A mower's sealed hull breathes through a membrane above an 8 mm hole in its floor. This part keeps grass, mud and the direct jet of a hose away from that hole, and still lets air pass.

Datum: the hole's axis at the floor's underside; x left, y rearward, z up into the hull.
- The floor has a recess for the part: 50 × 80 mm, corner radius 7, 2.2 mm deep, centred at (0, −4).
- Around the hole the recess goes on as a round pocket, 31 mm across at its roof at z 9, widening downward by 3° a side. The 8 mm hole opens in that roof.
- Two 3.5 mm thread-forming screws enter from below at (3, −37) and (−3, 29).
- The only load is the hose's jet.
- It must come off for cleaning.
- 100,000 a year.

Holes flush with the underside would take the jet and the mud directly. I raise them instead: a flat plate fills the recess, and a hollow dome on it goes up into the round pocket. The dome's roof is 2 mm thick and lies 6.5 mm above the floor's underside.

The roof has 12 holes of 1.8 mm at radius 8, 31 mm² in all. The dome stops 0.5 mm short of the pocket's roof, so air from these holes reaches the 8 mm hole through a ring of π × 8 × 0.5 = 13 mm². That is narrow, but a hull that only breathes needs little.

I keep the middle of the roof closed against a jet from straight below. A hole in the middle and six more at radius 4 would add air, but the first and about half of each of the six would lie right under the 8 mm hole, and leave some 10 mm² open to the membrane. The inner edges of the 12 holes lie 3.1 mm outside the 8 mm hole, so a jet through them strikes the pocket's roof.

The plate is 2.2 mm thick and has 0.4 mm of play all round. ABS is stiff enough for a part that carries nothing. It is moulded in two plain halves: dome and hollow both taper by 3°, and all holes point along the pull. A shallow raised field surrounds the dome.

CAD program (build123d, mm):

```python
"""Vent cover, in the mower's coordinates: the brief's datum lies at (-71, -357, 85), and the axes run the same way."""

import math
from build123d import *

THIN = 2.2  # small mouldings
MID = 3.5


def rect(x, y, w, h, r=0):
    return [(x + i * w / 2, y + j * h / 2, r) for i, j in ((-1, -1), (1, -1), (1, 1), (-1, 1))]


def polar(r, angle, about=(0, 0)):
    return (about[0] + r * math.cos(math.radians(angle)), about[1] + r * math.sin(math.radians(angle)))


def tan(angle):
    return math.tan(math.radians(angle))


FLOOR_Z = 85
VENT_BAY = (-71, -361, 50, 80)
VENT_AT, VENT_SCREWS = (-71, -357), [(-68, -394), (-74, -328)]
CUT = Mode.SUBTRACT
PRIVATE = Mode.PRIVATE


def outline(corners, inset=0.0, least=0.4):
    """A sketch through corners (u, v, radius), drawn in by inset; no radius shrinks below least."""
    points = [Vector(c[0], c[1]) for c in corners]
    way = math.copysign(1, sum(a.cross(b).Z for a, b in zip(points, points[1:] + points[:1])))
    bends = []
    for k, point in enumerate(points):
        a, b = (point - points[k - 1]).normalized(), (points[(k + 1) % len(points)] - point).normalized()
        turn = math.atan2(a.cross(b).Z, a.dot(b))
        point += (Vector(-a.Y, a.X) + Vector(-b.Y, b.X)) * (way * inset / (1 + a.dot(b)))
        if r := corners[k][2] if len(corners[k]) > 2 else 0:
            r = max(r - inset * way * math.copysign(1, turn), least)
            run = r * abs(math.tan(turn / 2))
            bends.append((point - a * run, point + (b - a).normalized() * r * (1 / math.cos(turn / 2) - 1), point + b * run))
        else:
            bends.append((point,))
    edges = []
    for bend, following in zip(bends, bends[1:] + bends[:1]):
        if len(bend) > 1:
            edges.append(Edge.make_three_point_arc(*bend))
        edges.append(Edge.make_line(bend[-1], following[0]))
    return Face(Wire(edges))


def pad(corners, z0, z1, draft=1.0, inset=0.0, on=Plane.XY, mode=Mode.ADD, top=None, least=0.4):
    """The outline at z0, drawn to z1 and narrowing by the draft, or lofted to the outline top."""
    start = on.offset(z0).location * outline(corners, inset, least)
    if not draft and not top:
        return extrude(start, z1 - z0, dir=on.z_dir, mode=mode)
    return loft([start, on.offset(z1).location * outline(top or corners, inset + abs(z1 - z0) * tan(draft), least)], ruled=True, mode=mode)


def repeat(shape, places, on=Plane.XY, mode=Mode.ADD):
    add([(on.location * (p if isinstance(p, Location) else Pos(*p))) * shape for p in places], mode=mode)


def turned(profile, places=((0, 0),), on=Plane.XY, mode=Mode.ADD, inset=0.0, arc=360):
    """A profile (r, z, radius) revolved about the plane's normal at each place."""
    profile = [(r if r else -inset, *rest) for r, *rest in profile]
    repeat(revolve(Plane.XZ.location * outline(profile, inset), Axis.Z, arc, mode=PRIVATE), places, on, mode)


def cone(d, z0, z1, places=((0, 0),), draft=1.0, on=Plane.XY, mode=Mode.ADD):
    """A round post of diameter d at z0, narrowing toward z1."""
    turned([(0, z0), (d / 2, z0), (d / 2 - abs(z1 - z0) * tan(draft), z1), (0, z1)], places, on, mode)


def holes(d, z0, z1, places=((0, 0),), on=Plane.XY):
    cone(d, z0, z1, places, 0, on, CUT)


def clear(screw):
    return round(screw + 0.3, 1)


def bay_cover(bay, screws, field):
    """A flush plate with a raised field."""
    pad(rect(*bay, 7), FLOOR_Z + THIN, FLOOR_Z, 1, 0.4)
    pad(field, FLOOR_Z, FLOOR_Z - 0.8, 30)
    holes(clear(MID), FLOOR_Z - 1, FLOOR_Z + THIN, screws)


with BuildPart() as cover:
    bay_cover(VENT_BAY, VENT_SCREWS, rect(*VENT_BAY[:2], 42, 56, 10))
    cone(30, FLOOR_Z + 8.5, FLOOR_Z + 1, [VENT_AT], -3)
    cone(26, FLOOR_Z + 6.5, FLOOR_Z - 1, [VENT_AT], -3, mode=CUT)
    holes(1.8, FLOOR_Z, FLOOR_Z + 9, [polar(8, 30 * k, VENT_AT) for k in range(12)])  # none under the hull's 8 mm hole

result = cover.part
```
